This is the turning plate that carries cells from station to station in a battery assembly machine; 12 a year.

The datum is the vertical axis of the indexer below. The indexer's flange is 120 mm in diameter, with a 40 mm spigot 8 mm high. Six M8 threads lie on a 45 mm radius, and a 6 mm pin stands on the same radius midway between two of them. The plate carries eight evenly spaced nests on a 170 mm radius. Each runs in a pressed-in bush of 28 mm outside diameter, 15 mm long under a 35 mm flange.

It steps 45° in 0.5 s, with a peak of about 17 rad/s². A jam can put 24 N·m through it. Pressing forces bypass it. Sensors stand at a radius of 210 mm, so nothing may reach that far.

The plate starts and stops at every step, so inertia matters more than strength. A 400 mm disc, 15 mm thick, weighs about 5 kg in 6061 aluminium and has 0.10 kg·m². It needs 0.10 × 17 = 1.7 N·m; steel would need about 5 N·m.

The thickness matches the bushes, which are then held over their full 15 mm. The rim leaves 16 mm of metal outside each 28 mm seat and stays 10 mm inside the sensors.

All stations depend on where the nests stop. The blank is therefore laser-cut, but rim, centre bore, nest seats and pin slot are milled in one set-up. The 40 mm bore centres the plate. The pin only sets its angle, so its hole is a radial slot, 6 mm wide and 8 mm long; a round hole would fight the spigot over any error in radius. Six 9 mm holes take the M8 screws.

CAD program (CadQuery, mm):

```python
"""Dial."""

from math import cos, radians, sin
import cadquery as cq


def polar(radius, angle):
    return (radius * cos(radians(angle)), radius * sin(radians(angle)))


CLEAR = {3: 3.4, 4: 4.5, 5: 5.5, 6: 6.6, 8: 9, 10: 11}
DOWEL_D = 6
LEAD_IN = 0.5  # the chamfer on the seats and the pin slot
DIAL_D = 400
DIAL_T = 15
NESTS, NEST_R = 8, 170
DIAL_SLOT_ANGLE, DIAL_SLOT_PLAY = 30, 2  # the spigot centres the dial; a dowel in a radial slot clocks it
DIAL_SPIGOT, DIAL_SCREW_R, DIAL_SCREWS = 40, 45, 6
DIAL_DOWEL = polar(45, DIAL_SLOT_ANGLE)
NEST_BUSH_SEAT = 28


def seat(workplane, d, lead=LEAD_IN):
    """Fitted bores, each with a lead-in."""
    return workplane.cskHole(d, d + 2 * lead, 90)


def make_dial():
    dial = cq.Workplane("XY").circle(DIAL_D / 2).extrude(-DIAL_T)
    dial = seat(dial.faces("<Z").workplane(origin=(0, 0, -DIAL_T)), DIAL_SPIGOT)
    dial = seat(
        dial.faces(">Z").workplane(origin=(0, 0, 0)).polarArray(NEST_R, 0, 360, NESTS),
        NEST_BUSH_SEAT,
    )

    dial = (
        dial.faces(">Z")
        .workplane(origin=(0, 0, 0))
        .pushPoints([DIAL_DOWEL])
        .slot2D(DIAL_SLOT_PLAY + DOWEL_D, DOWEL_D, DIAL_SLOT_ANGLE)
        .cutThruAll()
    )
    x, y = DIAL_DOWEL
    slot_rim = cq.selectors.BoxSelector(
        (x - DOWEL_D, y - DOWEL_D, -0.1), (x + DOWEL_D, y + DOWEL_D, 0.1)
    )
    dial = dial.edges(slot_rim).chamfer(LEAD_IN)

    return (
        dial.faces(">Z")
        .workplane(origin=(0, 0, 0))
        .polarArray(DIAL_SCREW_R, 0, 360, DIAL_SCREWS)
        .hole(CLEAR[8])
    )


result = make_dial()
```
